Two cameras look straight down on work trays 946 mm below them, and each must hold its aim after someone has touched it to focus. Taking the camera's vertical axis and the top of a 40 mm square steel tube as datum, the tube's middle runs 60 mm behind the axis and has two M4 threads ±18 mm across; the camera is a 29 mm square body whose lower end is 10 mm above the datum, with M3 threads in its rear face ±10 mm across, 22 and 42 mm up. The lens hangs from it on the same axis, 28 mm across down to 4 mm below the datum and 34 mm across from there on. Camera and lens weigh 170 g, a hand may press down with 20 N, and the maker builds 100 machines a year with two cameras each.

Aim matters more than strength: a tilt of 0.1 mrad moves the picture by almost 0.1 mm at the tray. I saw a 56 mm length from 60 x 50 x 8 mm aluminium angle, so the right angle comes with the stock and there is no bend to spring open.

The long leg lies on the tube and reaches 25.5 mm forward of it. The short leg stands against the camera's rear face, and the lens passes in front of the angle with 0.5 mm to spare. With 20 N on the camera the overhang tilts 0.08 mrad, about 0.08 mm at the tray, and springs back. A 3 mm angle would move 19 times as much.

Six plain holes, drilled in a jig, complete it: two of 4.5 mm for the tube and four of 3.4 mm for the camera. Their play lets the camera be squared to the table before the screws are tightened. The bracket is then tumbled.

The model, in FreeCAD:

```python
"""Camera bracket. A length of angle; its origin is on the camera's axis, at the top of the bar."""

import FreeCAD as App
import Part
from FreeCAD import Vector

UP = Vector(0, 0, 1)
BACK = Vector(0, 1, 0)
CLEAR = {3: 3.4, 4: 4.5, 5: 5.5, 6: 6.6, 8: 9, 12: 13.5}  # ISO 273 medium


def grid(xs, ys):
    return [(x, y) for x in xs for y in ys]


def both(half):
    return (-half, half)


STATION_Y = 220
BAR_Y, BAR_Z, CAMERA_Z, CAMERA = 280, 1690, 1700, 29
BAR_SCREWS, CAMERA_SCREWS, CAMERA_ANGLE = both(18), grid(both(10), (12, 32)), (60, 50, 8)


def on_z(z, points, x=0, y=0):
    return [Vector(x + u, y + v, z) for u, v in points]


def on_y(y, points, x=0, z=0):
    return [Vector(x + u, y, z + v) for u, v in points]


def block(x, y, z):
    return Part.makeBox(x[1] - x[0], y[1] - y[0], z[1] - z[0], Vector(x[0], y[0], z[0]))


def rods(d, points, way, length):
    return [Part.makeCylinder(d / 2, length, p, way) for p in points]


face, (w, h, wall) = CAMERA / 2, CAMERA_ANGLE
part = block(both(28), (face, face + w), (0, wall))
part = part.fuse(block(both(28), (face, face + wall), (0, h))).removeSplitter()
part = part.cut(rods(CLEAR[4], on_z(0, grid(BAR_SCREWS, (BAR_Y - STATION_Y,))), UP, wall))
part = part.cut(rods(CLEAR[3], on_y(face, CAMERA_SCREWS, 0, CAMERA_Z - BAR_Z), BACK, wall))

result = part
Part.show(result)
```
